- Joins a rover's middle wheel to two suspension links, one above the other.
- Datum: the wheel's centre; x lengthwise, y outboard, z up.
- Wheel: a fixed motor tube, 25 mm across, is free for this leg from y = −41 to −34. It must not turn under 1 N m. The tyre is 96 mm across and fills y = −32 to 32.
- Links: two 4 mm steel shoulders, 20 mm long, at x = 11, z = 74 and 114. Each link takes 9.7 mm of the shoulder and 0.3 mm of play, inboard of y = −33.
- A second leg turns on the same tube. Its 32 mm bush flange runs at y = −33.9, and its shank fills x < −3 above z = 19.
- Loads at the ground: 35 N up, 30 N sideways.
- Outdoors, sandy. Four a year.

The leg must grip a tube beside the tyre, yet carry links whose pivots lie above the tyre. So it runs up 2 mm inboard of the tyre, then steps outboard at z = 51, 3 mm above the tread.

A slit eye with one M3 screw grips the tube. With 1 kN in the screw, 0.15 × 2,000 N × 12.5 mm gives about 3.7 N m, against the 1 N m needed. The eye is 33 mm across, so it backs the neighbour's 32 mm bush flange.

The shank is 7 × 16 mm. Knock and weight together bend it with 30 × 99 + 35 × 37.5 = 4,300 N mm, or 33 MPa, which is easy for 6061. The head is 10 mm thick, which is what the links leave of the 20 mm shoulders. A pocket between the pivots leaves a 1.2 mm skin. It is milled from solid, with 6.5 mm radii at the eye.

The part in CadQuery (millimetres):

```python
"""Clamped leg."""

import cadquery as cq

X = cq.Vector(1, 0, 0)
Y = cq.Vector(0, 1, 0)
Z = cq.Vector(0, 0, 1)
LEAD_IN = 0.3  # chamfer on reamed and tapped holes
CORNER_R, ROOT_R = 3.5, 6.5  # milled inside corners: pockets, outlines
CLEAR = {2: 2.4, 3: 3.4, 4: 4.5, 5: 5.5}
TYRE_R = 48
SHAFT_Z = 142
WHEEL_BEARING = (25, 32, 4)  # the wheel's bearing on the motor tube: bore, outside, width; the leg's eye takes only the bore, the tube's diameter
LEG_IN, LEG_OUT = -41, -34
EYE_R, LUG_W, LUG_DROP, SLIT, CLAMP_DROP = 16.5, 18, 23, 3.6, 19
PAD_TO = 30
LEG_W, LEG_X, LEG_FACE, LEG_T, LEG_TOP = 16, 11, -33, 10, 122
KNEE_FROM, KNEE_TO = 51, 58
LEG_POCKET = (12, 28)
LINK_GAP = 40
LINK_SKIN = 1.2
PIVOT_D = 4

PIVOT_Z = (SHAFT_Z - LINK_GAP / 2, SHAFT_Z + LINK_GAP / 2)
CLAMP_Y = (LEG_IN + LEG_OUT) / 2
# each hole: at, along, diameter, depth, kind
CLAMP_HOLES = [
    ((LUG_W / 2, CLAMP_Y, -CLAMP_DROP), -X, CLEAR[3], (LUG_W - SLIT) / 2, "drill"),
    ((-LUG_W / 2, CLAMP_Y, -CLAMP_DROP), X, 3, (LUG_W - SLIT) / 2, "tap"),
]
CLAMPED_LEG_HOLES = [
    *CLAMP_HOLES,
    ((0, LEG_IN, 0), Y, WHEEL_BEARING[0], LEG_OUT - LEG_IN, "ream"),
    *(((LEG_X, LEG_FACE, z - TYRE_R), Y, PIVOT_D, LEG_T, "ream") for z in PIVOT_Z),
]


def side_view(y, x=0, z=0):
    """The plane across y on which x and z are drawn."""
    return cq.Workplane("XZ", origin=(x, y, z))


def cut_holes(body, holes):
    """Cuts drilled holes, with their chamfers, from the body."""
    for at, along, d, deep, kind in holes:
        r = d / 2
        mouth = [(r, 0)] if kind == "drill" else [(r + LEAD_IN, 0), (r, LEAD_IN)]
        end = [(r, deep - LEAD_IN), (r + LEAD_IN, deep), (0, deep)] if kind == "ream" else [(r, deep), (0, deep)]
        cutter = cq.Workplane("XZ").polyline([(0, 0), *mouth, *end]).close().revolve(360, (0, 0), (0, 1))
        body = body.cut(cutter.val().moved(cq.Plane(cq.Vector(at), Z, along).location))
    return body


def clamp_leg(*shank):
    """A leg's shank, and the slit eye with two lugs that clamps the motor tube."""
    thick = LEG_OUT - LEG_IN
    lugs = side_view(LEG_IN, z=-LUG_DROP / 2).rect(LUG_W, LUG_DROP).extrude(-thick)
    slit = side_view(LEG_IN, z=-LUG_DROP / 2).rect(SLIT, LUG_DROP).extrude(-thick)
    return (
        side_view(LEG_IN).polyline(shank).close().extrude(-thick)
        .union(side_view(LEG_IN).circle(EYE_R).extrude(-thick))
        .union(lugs)
        # the corners where the shank and the lugs meet the eye
        .edges("|Y")
        .edges(cq.selectors.BoxSelector((-LUG_W / 2 - 1, LEG_IN, -EYE_R), (LUG_W / 2 + 1, LEG_OUT, EYE_R)))
        .fillet(ROOT_R)
        .cut(slit)
    )


def add_leg_head(leg, x):
    """The knee of a middle leg, and the upright above it that takes both links."""
    back = LEG_FACE + LEG_T
    upright = cq.Workplane(origin=(x, back - LEG_T / 2, KNEE_FROM)).rect(LEG_W, LEG_T).extrude(LEG_TOP - KNEE_FROM)
    knee = cq.Workplane(origin=(x, (back + LEG_IN) / 2, KNEE_FROM)).rect(LEG_W, back - LEG_IN).extrude(KNEE_TO - KNEE_FROM)
    pocket = (
        side_view(LEG_FACE, x, SHAFT_Z - TYRE_R)
        .rect(*LEG_POCKET)
        .extrude(-(LEG_T - LINK_SKIN))
        .edges("|Y")
        .fillet(CORNER_R)
    )
    return leg.union(upright).union(knee).cut(pocket)


def make_clamped_leg():
    near, far = LEG_X - LEG_W / 2, LEG_X + LEG_W / 2
    leg = clamp_leg((near, 0), (EYE_R, 0), (far, PAD_TO), (far, KNEE_TO), (near, KNEE_TO))
    leg = add_leg_head(leg, LEG_X)
    return cut_holes(leg, CLAMPED_LEG_HOLES)


result = make_clamped_leg()
```
